The drives at the front of an underwater crawler sit under a sheet-metal guard, and this is the frame of its roof. From the middle of its rear edge, the guard's side walls have their outsides at 265.5 mm to each side and the front wall at 255 mm ahead; the two front corners are cut off by 1.5 mm sloping plates, whose upper edges run from 135 mm ahead at the side to 135.5 mm off centre at the front and which fall 135 mm to the corner below. A 0.8 mm mesh panel is tacked underneath, its edge 11 mm inside the outline. It only takes knocks, should be light, and must stand fresh water; 60 a year.

The roof only holds the mesh and closes the guard, so it is a flat frame of 1.5 mm DC01 with one large window. The border is 25 mm wide, a little less at the slanted edges, which gives the mesh 14 mm of lap for its tacks all round.

The outline follows the walls, 255 x 531 mm, with the two front corners cut away. There the sloping plates come up with square-cut edges, and their 1.5 mm thickness leans about 1.3 mm inwards. So the roof's slanted edges stand back by 1.3 mm, and the parts meet without overlapping before they are welded.

A laser cuts it in one go without tooling. The sheet is too large and limp to tumble, so its edges are brushed, which also helps the powder coat to hold on them.

CAD program (CadQuery, mm):

```python
"""Drive cage top. Its underside lies on z = 0, x runs forward, and the middle of its rear edge is at x = 355, y = 0."""

import math
import cadquery as cq

LENGTH = 1220
FRAME_Y = 263
FRAME_FRONT = 355
CAGE_NUT_HEAD_T = 1
SHEET_T = 1.5
BORDER = 25
CAGE_Y = FRAME_Y + CAGE_NUT_HEAD_T + SHEET_T  # the cages lie on the heads of the rivet nuts
CORNER_X = 120
CORNER_Y = 130
CORNER_GAP = 1.3


def area(points):
    return sum(a[0] * b[1] - b[0] * a[1] for a, b in zip(points, points[1:] + points[:1])) / 2


def inset(points, distance):
    """A polygon with every edge moved inward; distance may be a list, one for the edge that starts at each point."""
    way, lines = math.copysign(1, area(points)), []
    for k, (a, b) in enumerate(zip(points, points[1:] + points[:1])):
        nx, ny = way * (a[1] - b[1]) / math.dist(a, b), way * (b[0] - a[0]) / math.dist(a, b)
        lines.append((nx, ny, nx * a[0] + ny * a[1] + (distance[k] if isinstance(distance, list) else distance)))
    return [((c * q - b * r) / (a * q - b * p), (a * r - c * p) / (a * q - b * p)) for (a, b, c), (p, q, r) in zip(lines[-1:] + lines, lines)]


NOSE = LENGTH / 2
DRIVE_TOP = [(FRAME_FRONT, -CAGE_Y), (NOSE - CORNER_X, -CAGE_Y), (NOSE, CORNER_Y - CAGE_Y), (NOSE, CAGE_Y - CORNER_Y), (NOSE - CORNER_X, CAGE_Y), (FRAME_FRONT, CAGE_Y)]
points = inset(DRIVE_TOP, [0, CORNER_GAP, 0, CORNER_GAP, 0, 0])
window = inset(DRIVE_TOP, BORDER)

result = (
    cq.Workplane("XY")
    .polyline(points).close()
    .polyline(window).close()
    .extrude(SHEET_T)
)
```
